A robot's forearm needs the long middle piece of a hollow drive shaft, to carry up to 24 N·m at 2400 rpm between two welded-on end pieces whose shoulders stand 545 mm apart. Each end piece is of 42CrMo4, is 42 mm across at the joint and has a spigot 34.98 mm in diameter and 20 mm long; the finished shaft runs in bearings 778 mm apart, with a second shaft, a tube of 22 × 16 mm, turning inside it on bearings of its own, and the forearm leaves a room 90 mm across, but the finished shaft is pushed in lengthwise through bores of 48 mm. 300 are made a year.

Whirling matters more here than strength. A 42 × 34 mm tube on bearings 778 mm apart whirls at about 10,900 rpm bare, and at about 9300 with the inner shaft's weight counted. That is well above 2400 rpm.

It is stiff enough in twist too: 24 N·m turns its 545 mm by about 0.05°. The 34 mm bore leaves 6 mm all round the inner shaft, and the outside is flush with the end pieces, so the welds can be dressed level.

Drawn precision tube of S355 already has both diameters and welds readily. Only the ends need work: each is faced and bored to 35 mm for 21 mm. The spigots centre there with 1 mm to spare at the bottom, so the shoulders meet first and set the length. The wall in the sockets is still 3.5 mm.

The end pieces weld less readily than the tube: 42CrMo4 hardens beside the weld and can crack there. So the joints must be preheated to about 250 °C and cooled slowly.

The part in CadQuery (millimetres):

```python
"""J5 tube."""

import cadquery as cq

CHAMFER = 0.5  # lead-in on every seat and turned edge
J5_TUBE_D = 42
J5_TUBE_BORE = 34
J5_SPIGOT_D = 35
J5_TUBE_FROM = 190
J5_TUBE_TO = 735
SPIGOT_L = 20

J5_TUBE_L = J5_TUBE_TO - J5_TUBE_FROM


def tube(d, bore, socket, length):
    """A drawn tube, bored at both ends for the spigots of its stubs."""
    outer_r, bore_r, socket_r = d / 2, bore / 2, socket / 2
    depth = SPIGOT_L + 1
    step = socket_r - bore_r  # a low step is chamfered over its whole height
    return (
        cq.Workplane("XZ")
        .polyline([
            (outer_r - CHAMFER, 0),
            (outer_r, CHAMFER),
            (outer_r, length - CHAMFER),
            (outer_r - CHAMFER, length),
            (socket_r + CHAMFER, length),
            (socket_r, length - CHAMFER),
            (socket_r, length - depth),
            (bore_r, length - depth - step),
            (bore_r, depth + step),
            (socket_r, depth),
            (socket_r, CHAMFER),
            (socket_r + CHAMFER, 0),
        ])
        .close()
        .revolve(360, (0, 0, 0), (0, 1, 0))
    )


result = tube(J5_TUBE_D, J5_TUBE_BORE, J5_SPIGOT_D, J5_TUBE_L)
```
